Turning this drum by a dial raises a mower's blade motor, which sits in a threaded cup that cannot turn. Datum: the ring-shaped guide the drum stands on; mm.

- Cup: 76 across, right-hand six-start ridges 2.5 high, 4.6 wide at the root, 25 degree flanks, lead 42. The thread is missing over 56 degrees at its root and 70 at its crest, on two opposite sides. One groove is 0.5 wider on each flank; at mid-height it crosses the +x side at 6.
- The cup's rim, 72 inside, rises to 45.
- Guide: 83 to 87.7 across. A fixed ring above leaves room for a flange 96.6 across and 3.3 high, and a 91 opening.
- Dial's plug: hexagon 16 across flats, its +x corner rounded to radius 11, tip at 38.8. Its flange is at 51.3.
- A spring leaf at 11 to 19, 83 degrees from +x, must click every 10 degrees and rest in a valley at mid-height.
- 5 N m by hand; 40,000 a year.

Everything here slides, so I mould the drum in acetal, which runs on other plastics with little friction.

A full inner thread would need an unscrewing core. Three lugs, each 56 degrees long, do the work instead. A window above each lets the mould reach its upper flank, so the tool opens straight. One lug is 0.5 mm thicker on each flank and fits only the wide groove, so the drum can't start in a wrong one.

Without friction, 5 N m becomes 750 N along the thread. Where one lug meets a gap in the thread, the other two carry it at about 5 MPa.

The flange, 96 mm across and 3 mm high, turns under the fixed ring. Thirty-six ribs round the 86.8 mm body give the clicks. The top, open only at the three windows, is at 49 mm, its underside 1.5 mm above the cup's highest position. A hexagonal socket 11.5 mm deep hangs from it into the cup's opening, with a lead-in and the one odd corner.

The part in FreeCAD (millimetres):

```python
"""Height drum. Stands on z = 0."""

import math
import FreeCAD as App
import Part
from FreeCAD import Vector

WALL = 2.5
SHUT_OFF = 5  # the lean of edges beside which a mould's halves shut on each other
SMALL_COVE = 1
ROOT = 0.6
DIAL_HEX = 16
MASTER_CORNER, HEX_LEAD, HEX_DEEP = 11, 2, 11.5  # radius of the corner that lets each hexagon in one way only, lead-in, the drum's socket
CUP_D = 76
LEAD = 42
STARTS = 6
THREAD_HIGH = 2.5
THREAD_ROOT = 4.6
THREAD_FLANK = 25
MASTER_LUG = 0.5  # more on each flank of one lug and its groove, so the drum takes one start only
DRUM_HIGH, DRUM_D, DRUM_FLANGE, DRUM_RIBS, LUG_Z, LUG_ARC = 49, 86.8, 96, 36, 6, 56
RING_ANGLES = (45, 135, 225, 315)
LEAF_ANGLE = 18
LEAF_NOSE = (42.6, 20)

ORIGIN, UP = Vector(0, 0, 0), Vector(0, 0, 1)


def tan(degrees):
    return math.tan(math.radians(degrees))


def polar(radius, degrees):
    return radius * math.cos(math.radians(degrees)), radius * math.sin(math.radians(degrees))


def inset(corners, by):
    """The convex, anticlockwise outline moved inward by one distance."""
    ways = [Vector(b[0] - a[0], b[1] - a[1], 0).normalize() for a, b in zip(corners, corners[1:] + corners[:1])]
    out = []
    for k, (x, y, r) in enumerate(corners):
        u, v = ways[k - 1], ways[k]
        move = (v - u) * (by / u.cross(v).z)
        out.append((x + move.x, y + move.y, r and r - by))
    return out


def rounded(corners, place):
    """A closed wire through the corners, each with its radius."""
    points, runs = [place(x, y) for x, y, _ in corners], []
    for k, p in enumerate(points):
        u = (points[k - 1] - p).normalize()
        v = (points[(k + 1) % len(points)] - p).normalize()
        r = corners[k][2]
        half = u.getAngle(v) / 2
        back = r / math.tan(half)
        a, b = p + u * back, p + v * back
        curve = []
        if r:
            middle = p + (u + v).normalize() * (r / math.sin(half) - r)
            curve = [Part.Arc(a, middle, b).toShape()]
        runs.append((a, b, curve))
    edges = []
    for (_, end, curve), (start, _, _) in zip(runs, runs[1:] + runs[:1]):
        edges += curve
        if (end - start).Length > 1e-6:
            edges.append(Part.LineSegment(end, start).toShape())
    return Part.Wire(edges)


def level(corners, z):
    return rounded(corners, lambda x, y: Vector(x, y, z))


def prism(corners, z0, z1, draft):
    """An outline at height z0, extruded to z1; it narrows that way by the draft."""
    return Part.makeLoft([level(corners, z0), level(inset(corners, abs(z1 - z0) * tan(draft)), z1)], True, True)


def footed(corners, root, tip, draft, radius):
    """A drafted wall or boss that runs out into its floor with that radius."""
    outline = level(corners, root)
    floor = Part.Face(level(inset(corners, -radius - 0.1), root)).extrude(Vector(0, 0, -math.copysign(0.5, tip - root)))
    wall = prism(corners, root, tip, draft).fuse(floor).removeSplitter()
    foot = []
    for e in wall.Edges:
        middle = Part.Vertex(e.valueAt((e.FirstParameter + e.LastParameter) / 2))
        if outline.distToShape(middle)[0] < 1e-3:
            foot.append(e)
    return wall.makeFillet(radius, foot)


def pocket(corners, mouth, floor, draft, radius):
    """A drafted hollow with that radius round its floor."""
    hollow = prism(corners, mouth, floor, draft)
    return hollow.makeFillet(radius, [e for e in hollow.Edges if abs(e.CenterOfMass.z - floor) < 1e-3])


def hexagon(flats, radius=0.5):
    return [(*polar(flats / math.sqrt(3), 60 * k), radius) for k in range(6)]


def keyed_hexagon(flats):
    (x, y, _), *others = hexagon(flats, 1)
    return [(x, y, MASTER_CORNER), *others]


def helical(section, arc):
    """A section of corners (radius, z), carried through an arc about +x along the height screw's helix."""
    angles = [arc * (k / 8 - 0.5) for k in range(9)]
    closed = section + section[:1]
    return Part.makeLoft([Part.makePolygon([Vector(*polar(r, a), z + LEAD * a / 360) for r, z in closed]) for a in angles], True, False)


def turned(corners, start):
    """A section of corners (radius, z) or (radius, z, fillet), revolved about z from the start angle."""
    section = rounded([(*p, 0)[:3] for p in corners], lambda x, z: Vector(x, 0, z))
    return Part.Face(section).revolve(ORIGIN, UP, 360).rotated(ORIGIN, UP, start)


PITCH = LEAD / STARTS
DRUM_BORE = CUP_D + 2 * THREAD_HIGH + 1.4


def drum_window():
    """The opening over a lug, through which the mould forms its upper flank."""
    half = LUG_ARC / 2 + 1
    high = DRUM_HIGH + 40
    foot = (DRUM_BORE + 0.1) / 2
    around = Part.makeCone(foot, foot + high * tan(0.6), high).rotated(ORIGIN, UP, 180)
    wedge = prism([(*polar(24, -half), 0), (*polar(70, -half), 0), (*polar(70, half), 0), (*polar(24, half), 0)], 0, high, -SHUT_OFF)
    above = Part.makeBox(200, 200, 200, Vector(-100, -100, 0))
    lean = math.degrees(math.atan(LEAD / math.pi / (CUP_D + 2)))
    above.Placement = App.Placement(Vector(0, 0, LUG_Z), App.Rotation(Vector(1, 0, 0), lean))
    return around.common(wedge).common(above)


r, tip, bore = DRUM_D / 2, CUP_D / 2 + 0.4, DRUM_BORE / 2


def half(radius):
    return (PITCH - THREAD_ROOT) / 2 + (radius - CUP_D / 2) * tan(THREAD_FLANK) - 0.25


def lug(more):
    return helical([(radius, LUG_Z + side * (half(radius) + more)) for radius, side in ((tip, -1), (bore + 0.6, -1), (bore + 0.6, 1), (tip, 1))], LUG_ARC)


# the outer seam lies under a rib, the inner one under the master lug
first_rib = RING_ANGLES[0] + LEAF_ANGLE + LEAF_NOSE[1] + 180 / DRUM_RIBS
drum = turned([(0, 0), (DRUM_FLANGE / 2, 0), (DRUM_FLANGE / 2, 3), (r + 0.25, 3, SMALL_COVE), (r - 0.3, DRUM_HIGH, 1), (0, DRUM_HIGH)], first_rib)
hollow = turned([(0, 0), (bore + 0.5, 0), (bore, 0.5), (bore - 0.55, DRUM_HIGH - WALL, SMALL_COVE), (0, DRUM_HIGH - WALL)], 2 - LUG_ARC / 2)
drum = drum.cut(hollow)

rib_high = DRUM_HIGH - 4 - 2
rib = Part.makeCone(3.1 / 2, 3.1 / 2 - rib_high * tan(0.7), rib_high, Vector(0.2 - r, 0, 2))
drum = drum.fuse([rib.rotated(ORIGIN, UP, first_rib + 360 / DRUM_RIBS * k) for k in range(DRUM_RIBS)])  # the detent clicks over these

window = drum_window()
for k in range(3):
    drum = drum.cut(window.rotated(ORIGIN, UP, 120 * k))
for k, more in enumerate((MASTER_LUG, 0, 0)):
    drum = drum.fuse(lug(more).rotated(ORIGIN, UP, 120 * k))
drum = drum.cut(Part.makeCylinder(DRUM_FLANGE / 2, 2, Vector(0, 0, -2)))

drum = drum.fuse(footed(inset(keyed_hexagon(DIAL_HEX), -WALL), DRUM_HIGH - WALL, DRUM_HIGH - HEX_DEEP - WALL, 1, SMALL_COVE)).removeSplitter()  # socket for the dial's coupling
drum = drum.cut(pocket(keyed_hexagon(DIAL_HEX + 0.3), DRUM_HIGH, DRUM_HIGH - HEX_DEEP, 1, ROOT))
drum = drum.cut(prism(inset(keyed_hexagon(DIAL_HEX + 0.3), -1), DRUM_HIGH, DRUM_HIGH - HEX_LEAD, 30))

result = drum
Part.show(result)
```
